A spinning spray nozzle hangs from a drone on a tube, and this cap joins the two and covers the back of the nozzle's motor; 1,200 are made a year. Heights are from the joint with the housing below, which is 50 mm across and has M3 threads 19.5 mm either side of the axis: the motor, 28 mm across, stands 11 mm up into the cap, its leads leave sideways at 7 mm, square to the screws' line, in a rubber bush 6.2 mm wide and 10 mm high, and the tube, 15.9 mm outside and 12 mm inside, ends at 16 mm and is glued in. The load is a nozzle of under 0.3 kg with its vibration, in chemical spray.

Tube and motor share one axis, so the cap is turned from 6061-T6 bar; drilling, one notch for the leads and a drain slot at each screw finish it.

From above, a 16 mm bore takes the tube for a glued length of 16 mm and ends in a shoulder that sets its height. From below, a 28.2 mm bore, 12 mm deep, clears the motor by 1 mm at its back. A 12 mm hole joins the two. Outside, a 22 mm neck widens in a cone to a 48 mm rim, so liquid runs off instead of lying on top.

The two M3 screws pass through 4 mm of metal. Above that, 6 mm counterbores run up through the cone, so the heads find a flat seat and a key reaches them. A plain counterbore would also be a cup that holds spray 2.8 mm deep round the screw's head, so each is milled open to the rim, 6 mm wide and level with the seat, and drains. The notch for the leads is 6 mm wide and 10 mm high and open at the rim: the cap slides down over the wired motor, and the bush fills the gap.

The part in build123d (millimetres):

```python
"""Nozzle cap, drawn upside down: z = 0 is the joint with the housing and z points down, so heights above the joint are negative."""

from build123d import *

CLEAR = {2.5: 2.9, 3: 3.4, 4: 4.5, 5: 5.5}
LEAD_IN = 0.5
STALK_D = 16
STALK_TO = 167
HEAD_Z = 183
HEAD_D = 50
HEAD_SCREW_R = 19.5
SPRAY_MOTOR_D = 28
LEAD_NOTCH = (6, 10)
Z = Vector(0, 0, 1)


def turned(profile, plane=Plane.XZ):
    """The half section of a round piece, from (radius, z) corners."""
    with BuildSketch(plane) as section:
        Polygon(*profile, align=None)
    return section.sketch


def rod(at, way, d, length, mode=Mode.ADD):
    add(Solid.make_cylinder(d / 2, length, Plane(origin=at, z_dir=way)), mode=mode)


def block(xs, ys, zs, mode=Mode.ADD):
    spans = [sorted(span) for span in (xs, ys, zs)]
    add(Solid.make_box(*(b - a for a, b in spans), Plane(origin=tuple(a for a, _ in spans))), mode=mode)


def hole(at, way, d, depth):
    rod(at, way, d, depth, Mode.SUBTRACT)


def both(size):
    return (-size / 2, size / 2)


stop, room = STALK_TO - HEAD_Z, SPRAY_MOTOR_D / 2 + 0.1
with BuildPart() as cap:
    revolve(turned([
        (STALK_D / 2 + LEAD_IN, -32), (11, -32), (11, -21), (HEAD_D / 2 - 1, -5), (HEAD_D / 2 - 1, 0),
        (room + LEAD_IN, 0), (room, -LEAD_IN), (room, -12), (6, -12), (6, stop), (STALK_D / 2, stop), (STALK_D / 2, -32 + LEAD_IN),
    ]))
    for x in (-HEAD_SCREW_R, HEAD_SCREW_R):
        hole((x, 0, 0), -Z, CLEAR[3], 4)
        hole((x, 0, -4), -Z, 6, 20)
        block((x, 2 * x), both(6), (-24, -4), Mode.SUBTRACT)  # open to the rim: spray drains from round the screw's head
    block(both(LEAD_NOTCH[0]), (0, HEAD_D), (-LEAD_NOTCH[1], 0), Mode.SUBTRACT)  # open to the rim: it slides over the motor's leads

result = cap.part
```
